This part closes the tub's floor over the steered front wheel and carries the steering pivot. Origin: steering axis, underside of the floor, z up, x forward.

The floor's opening is 67 × 107 mm, from y -73.5 to 33.5. Blind 3.1 mm holes lie at (±37, -80.5), (±37, 38.5) and (±46, -21). A 1.8 mm foam gasket works at 1.2.

The kingpin has a 24 mm collar up to z 5 and a 20 mm journal above. Its gear's hub starts at z 33 and must land after sinking 4 mm. The fork has a lug behind the axis, 18° wide, at radius 20.5 to 24.5, with its top at -6; the crown around it rises to -13.2. Stop it just past ±90°, also when sunk.

A plastic gear case, 66 × 106 outside with 2.4 mm walls, stands on top and must be located. Its three M4 screws go through lugs with their undersides at z 18, at (21.5, -30), (19, -49.5) and (-7, -60). Worst load: 200 N fore and aft at the wheel's axle, z -69.5. Hosing. 40,000 yearly.

The 200 N load has a long lever, so the pivot needs a rigid tower. I die cast plate and tower as one piece in A380, then bore the seats for seal and bushes in one set-up.

Two flanged 20 mm bronze bushes sit 14 mm apart between centres. The lower one carries 200 × 93.5 / 14 = 1,340 N, or 6.7 MPa. Their flanges take the kingpin's shoulder below and, at z 29, the sinking gear's hub. A lip seal runs on the collar. Three gussets brace the tower.

The plate is 3.8 mm thick. Low bosses at its six screws touch the floor and set the gasket's 1.2 mm; the worst screw sees about 65 N. A 3 mm high rim fits inside the gear case with 0.1 mm of play and so fixes the gears' centres. Three tapped posts hold the case.

Two lugs under the plate stop the fork at 93° and still overlap its lug by 2.2 mm when it has sunk. The shallow recesses in the plate's underside are 10.3 mm square, but the one at x 6 beside the right lug is shorter and ends at y -26, 0.6 mm clear of the lug's corner. At full length it would reach y -24.85 and run about 0.6 mm in behind that corner, an undercut that the die can't release.

The model, in build123d:

```python
"""Steering plate. The origin is on the ground under the steering axis; the underside of the tub's floor is at z 112."""

import math
from functools import cache
from build123d import *

def tan(degrees):
    return math.tan(math.radians(degrees))


def polar(radius, degrees, x=0, y=0):
    return x + radius * math.cos(math.radians(degrees)), y + radius * math.sin(math.radians(degrees))


def oblong(x0, x1, y0, y1, r=0):
    return [(x0, y0, r), (x1, y0, r), (x1, y1, r), (x0, y1, r)]


STEER = 90
DRAFT = 1.5
FAR = 600
BIG = dict(pilot=3.1, boss=7.6, clear=4.4, head=9.6)  # for thread-forming screws 3.9
TIGHT = 0.01
BLEND = 1  # in the inside corners of castings
GASKET_GAP = 1.2
FRONT_FLOOR_Z = 112
STOCK = 0.4
PITCH = {3: 0.5, 4: 0.7, 8: 1.25}
PLATE_Z, PLATE_SCREWS = (107, FRONT_FLOOR_Z - GASKET_GAP), [(x, y) for x in (-37, 37) for y in (-80.5, 38.5)] + [(-46, -21), (46, -21)]
PLATE = [(-44, -89, 8), (44, -89, 8), (54.5, -21, 12), (44, 47, 8), (-44, 47, 8), (-54.5, -21, 12)]
PLATE_TAB = oblong(-57, -45, -33, -9, 1.5)
PLATE_CELLS = [(x, y) for x in range(-30, 31, 12) for y in range(-66, -29, 12) if math.hypot(x, min(y + 42, 0)) < 36]
GEAR_CASE = oblong(-33, 33, -73, 33, 32.9)
CASE_SCREWS, CASE_SEAT = [(21.5, -30), (19, -49.5), (-7, -60)], 130
CASE_TAPS = [(x, y, CASE_SEAT, -1, 4, 8.4, 10) for x, y in CASE_SCREWS]
KINGPIN_BUSH, KINGPIN_TOWER = dict(d=24, flange=28, flange_t=2, long=10, press=0.04), (119, 139)  # a flanged bush goes into each end of the tower's bore
KINGPIN_SEATS = [(32 - TIGHT, PLATE_Z[0], KINGPIN_TOWER[0]), (KINGPIN_BUSH["d"], *KINGPIN_TOWER)]  # diameter, mouth, floor: the seal, and the bushes
STOP_LUG, STOP_PAST, STOP_LUG_Z = 9, 3, 99.8  # half angle of the lugs, degrees of overtravel, foot of the fixed lugs


def outline(corners, inset=0, z=0):
    """A wire of lines and arcs through corners (x, y, radius), anticlockwise, drawn in by inset."""
    spots, ends = [Vector(c[0], c[1], z) for c in corners], []
    for k, corner in enumerate(corners):
        come, go = (spots[k] - spots[k - 1]).normalized(), (spots[(k + 1) % len(spots)] - spots[k]).normalized()
        turn = math.atan2(come.cross(go).Z, come.dot(go))
        inward = Vector(-come.Y - go.Y, come.X + go.X).normalized()
        tip = spots[k] + inward * (inset / math.cos(turn / 2))
        r = max(corner[2] - math.copysign(1, turn) * inset, 0.3) if len(corner) > 2 and corner[2] else 0
        leg = r * abs(math.tan(turn / 2))
        ends.append((tip - come * leg, tip + inward * math.copysign(r / math.cos(turn / 2) - r, turn), tip + go * leg))
    edges = []
    for k, (start, middle, end) in enumerate(ends):
        edges.append(Edge.make_line(ends[k - 1][2], start))
        if (end - start).length > 1e-6:
            edges.append(Edge.make_three_point_arc(start, middle, end))
    return Wire(edges)


def sketch(corners, z=0, inset=0, on=Plane.XY):
    with BuildSketch(on.offset(z)) as plan:
        add(Face(outline(corners, inset)))
    return plan.sketch


def level(places, z):
    return Locations(*((x, y, z) for x, y, *_ in places))


def roots(part, height, axis=Axis.Z):
    """The inside corners where walls, ribs and bosses stand on a flat face."""
    return creases(part.part).filter_by_position(axis, height - 0.001, height + 0.001)


def creases(shape, outside=False, over=0, turn=37):
    """The inside corners of a shape, or the outside ones, that are longer than over and sharper than turn."""
    normals = {}
    for face in shape.faces():
        for edge in face.edges():
            normals.setdefault(edge, []).append(face.normal_at(edge @ 0.5))
    return ShapeList(edge for edge, pair in normals.items() if len(pair) == 2 and edge.length > over and pair[0].cross(pair[1]).dot(edge % 0.5) * (1 if outside else -1) > math.sin(math.radians(turn)))


def stack(corners, *levels, on=Plane.XY):
    """One outline, ruled through levels (height, inset)."""
    return Solid.make_loft([on * outline(corners, inset, z) for z, inset in levels], ruled=True)


def taper(corners, z0, z1, inset=0, draft=DRAFT, on=Plane.XY):
    """An outline at z0 that narrows toward z1."""
    return stack(corners, (z0, inset), (z1, inset + abs(z1 - z0) * tan(draft)), on=on)


def prism(corners, z0, z1, inset=0, on=Plane.XY):
    return Solid.extrude(Face(on * outline(corners, inset, z0)), on.z_dir * (z1 - z0))


def across(corners, inset=0, half=FAR):
    """A side profile (x, z), drawn right across."""
    return prism(corners, -half, half, inset, Plane.XZ)


def turned(profile, x=0, y=0, inset=0, on=Plane.XY):
    """A profile (radius, height, corner radius), revolved about an upright axis."""
    return on * Solid.revolve(Face(Plane.XZ * outline(profile, inset)), 360, Axis.Z).moved(Location((x, y, 0)))


def peg(x, y, z0, z1, d, draft=0, on=Plane.XY):
    """Diameter d at z0; it narrows toward z1 by the draft, or widens if that is negative."""
    return turned([(0, z0), (d / 2, z0), (d / 2 - abs(z1 - z0) * tan(draft), z1), (0, z1)], x, y, on=on)


def hoop(corners, z0, z1, inner, outer, draft=0):
    """A wall that follows an outline between two insets, and thins toward z1."""
    past = math.copysign(1, z1 - z0)
    return taper(corners, z0, z1, outer, draft).cut(taper(corners, z0 - past, z1 + past, inner + tan(draft), -draft))


def around(shape, count, first=0):
    return [shape.rotate(Axis.Z, first + 360 * k / count) for k in range(count)]


def cored(x, y, mouth, bottom, d=2.8):
    return peg(x, y, mouth, bottom, d, 1.5)


def tapped(x, y, mouth, way, d, thread, depth, on=Plane.XY):
    """A thread at its major diameter, over the deeper hole of its tap drill."""
    core = d - PITCH[d]
    return turned([(0, mouth), (d / 2, mouth), (d / 2, mouth + way * thread), (core / 2, mouth + way * thread), (core / 2, mouth + way * depth), (0, mouth + way * (depth + 0.3 * core))], x, y, on=on)


def cast_bore(mouth, floor, d):
    """The cored hole that leaves stock for boring to d."""
    return peg(0, 0, mouth, floor, d - 2 * STOCK + 0.2, 0.8)


def bored(d, mouth, floor, lead=0.5):
    """A bore with a lead-in chamfer."""
    way = math.copysign(lead, floor - mouth)
    return turned([(0, mouth), (d / 2 + lead, mouth), (d / 2, mouth + way), (d / 2, floor), (0, floor)])


def sector(r0, r1, middle, half, z0, z1):
    return taper([polar(r0, middle - half), polar(r1, middle - half), polar(r1, middle + half), polar(r0, middle + half)], z0, z1)


@cache
def steering_plate_casting():
    bottom, top = PLATE_Z
    step, tower = KINGPIN_TOWER
    gusset = taper(oblong(14, 27, -1.9, 1.9), top - 1, tower, draft=1.5) & across([(0, top - 2), (27, top - 2), (26, top + 4), (15, tower - 2), (0, tower - 2)])
    with BuildPart() as casting:
        for corners in (PLATE, PLATE_TAB):
            extrude(sketch(corners, top), bottom - top, taper=1)
        add([peg(0, 0, top - 1, step + 3, 39.5, 1.5), peg(0, 0, step, tower, 32, 1.5)])
        fillet(roots(casting, top) + roots(casting, step + 3), 2 * BLEND)
        add([peg(x, y, top - 1, FRONT_FLOOR_Z, 9, 3) for x, y in PLATE_SCREWS] + [peg(x, y, CASE_SEAT, top - 1, 8.4, -1.5) for x, y in CASE_SCREWS] + around(gusset, 3, 90))
        add(hoop(GEAR_CASE, top - 1, top + 3, 5, 2.5, 2))  # the gear case's register, which sets the gears' centres
        add([sector(20.5, 26, side * (180 - STEER - STOP_PAST - 2 * STOP_LUG), STOP_LUG, bottom + 1, STOP_LUG_Z) for side in (1, -1)])
        with BuildSketch(Plane.XY.offset(bottom)):
            for x, y in PLATE_CELLS:
                short = 1.15 if (x, y) == (6, -30) else 0  # at full length this cell would undercut the right stop lug
                with Locations((x, y - short / 2)):
                    RectangleRounded(10.3, 10.3 - short, 1)
        extrude(amount=1.3, taper=8, mode=Mode.SUBTRACT)
        with level(PLATE_SCREWS, top):
            Hole(BIG["clear"] / 2)
        add([cast_bore(mouth, floor, d) for d, mouth, floor in KINGPIN_SEATS] + [cored(x, y, CASE_SEAT + 0.5, CASE_SEAT - 9.4) for x, y in CASE_SCREWS], mode=Mode.SUBTRACT)
        add(peg(0, 0, tower, tower - 1.5, KINGPIN_BUSH["d"] + 1, 45), mode=Mode.SUBTRACT)  # lead-in for the upper bush
    return casting.part


with BuildPart() as plate:
    add(steering_plate_casting())
    add([bored(*seat) for seat in KINGPIN_SEATS] + [tapped(*tap) for tap in CASE_TAPS], mode=Mode.SUBTRACT)

result = plate.part
```
